To hold a micrometer's reading, the user twists a ring with two oily fingers, at about 0.1 N·m. Please design that ring.

Sizes are from the spindle's axis. The ring turns around a fixed barrel of 11.2 mm diameter, in a space 4 mm long between the frame's head and the scale sleeve. The frame is hollowed to 14.6 mm diameter around it. Within the ring's length a split clamp, 11.37 mm across, stands slightly proud of the barrel, and its far jaw must find support on the ring.

On the near jaw lies a hardened roller, 1.5 mm in diameter and 3 mm long, parallel to the axis and centred 5.25 mm from it. The ring must carry the roller round by up to 45 degrees and back, up a ramp of 4 degrees that wedges it outward. At assembly the ring comes from behind, over clamp and roller already in place. Yearly need: 4,000.

A plain ring with one notch does both jobs: the notch drives the roller, and the bore backs the opposite jaw. The bore is 11.4 mm, so the ring rides on the 11.37 mm clamp and can centre itself with it.

The notch's floor lies 6 mm from the axis, where the roller's outer side is (5.25 + 0.75). It is 0.3 mm deep and has a cutter's radius of 0.8 mm. It runs through the full length, because the ring has to slide over the roller from behind.

Outside, the ring is 14 mm across, 0.3 mm clear of the frame all round. There 0.1 N·m is 14 N at the rim, so I add a diamond knurl for oily fingers. About 0.8 mm of steel remains between notch and knurl. The length is 3.9 mm, for 0.1 mm of end play.

The roller would dent soft steel, so the ring is O1, hardened to 56 HRC, ground in the bore and blackened.

The model, in FreeCAD:

```python
"""Lock ring."""

import FreeCAD as App
import Part
from FreeCAD import Vector
from math import cos, hypot, pi, radians, sin, tan

END_PLAY = 0.1
RING_D, RING_L, RING_BORE = 14, 4, 11.4
ROLLER_D, ROLLER_R, ROLLER_AT, NOTCH_R = 1.5, 5.25, 67, 0.8
RING_KNURL = (36, 1.2, 0.18)
KNURL_ROOT = 0.1  # width of a groove's floor


def band(x0, x1, d, front=0, rear=0):
    """One diameter of a profile, with a chamfer at either end."""
    r = d / 2
    return ([(x0, r - front)] if front else []) + [(x0 + abs(front), r), (x1 - abs(rear), r)] + ([(x1, r - rear)] if rear else [])


def polar(r, angle):
    return r * cos(radians(angle)), r * sin(radians(angle))


RING, RING_INSIDE = band(0, RING_L - END_PLAY, RING_D, 0.4, 0.4), band(0, RING_L - END_PLAY, RING_BORE)


def polygon_face(points):
    return Part.Face(Part.makePolygon(points + points[:1]))


def knurled(blank, d, x0, x1, starts, pitch, depth):
    """The blank with a diamond knurl from x0 to x1: staggered rows of teeth on a sunken band, trimmed to its chamfers."""
    root, trim = d / 2 - depth, blank.translated(Vector(0, 0, -0.01))
    a, b = (pitch - KNURL_ROOT) / 2, (2 * pi * root / starts - KNURL_ROOT) / 2
    z, height = root - 0.08, depth + 0.05
    s = 1 - height * tan(radians(30)) * hypot(a, b) / (a * b)  # flanks lean in by 30 degrees
    diamond = [(a, 0), (0, b), (-a, 0), (0, -b)]
    bottom = [Vector(x, y, z) for x, y in diamond]
    top = [Vector(s * x, s * y, z + height) for x, y in diamond]
    flanks = [polygon_face([bottom[i - 1], bottom[i], top[i], top[i - 1]]) for i in range(4)]
    tooth = Part.makeSolid(Part.Shell([polygon_face(bottom), polygon_face(top)] + flanks))
    rows = [
        tooth.translated(Vector(x0 + k * pitch / 2, 0, 0)).common(trim).Solids[0]
        for k in range(1, int(2 * (x1 - x0) / pitch))
    ]
    teeth = [
        row.rotated(Vector(0, 0, 0), Vector(1, 0, 0), 360 / starts * (j + k / 2))
        for k, row in enumerate(rows, 1 - 1)
        for j in range(starts)
    ]
    prism = polygon_face([Vector(-x1, *polar(root, 360 / starts * j)) for j in range(starts)])
    core = blank.common(prism.extrude(Vector(3 * x1, 0, 0)))
    return core.Solids[0].multiFuse(teeth).removeSplitter()


def ring_notch():
    """The roller's seat in the lock ring, seen along the axis."""
    outer = ROLLER_R + ROLLER_D / 2 - NOTCH_R
    circle = Part.makeCircle(NOTCH_R, Vector(0, *polar(outer, ROLLER_AT)), Vector(1, 0, 0))
    return Part.Face(Part.Wire(circle))


notch = ring_notch().extrude(Vector(RING_L, 0, 0))
ring = (
    polygon_face([Vector(x, r, 0) for x, r in RING_INSIDE + RING[::-1]])
    .revolve(Vector(0, 0, 0), Vector(1, 0, 0), 360)
    .cut(notch)
)

result = knurled(ring, RING_D, 0, RING_L - END_PLAY, *RING_KNURL)
Part.show(result)
```
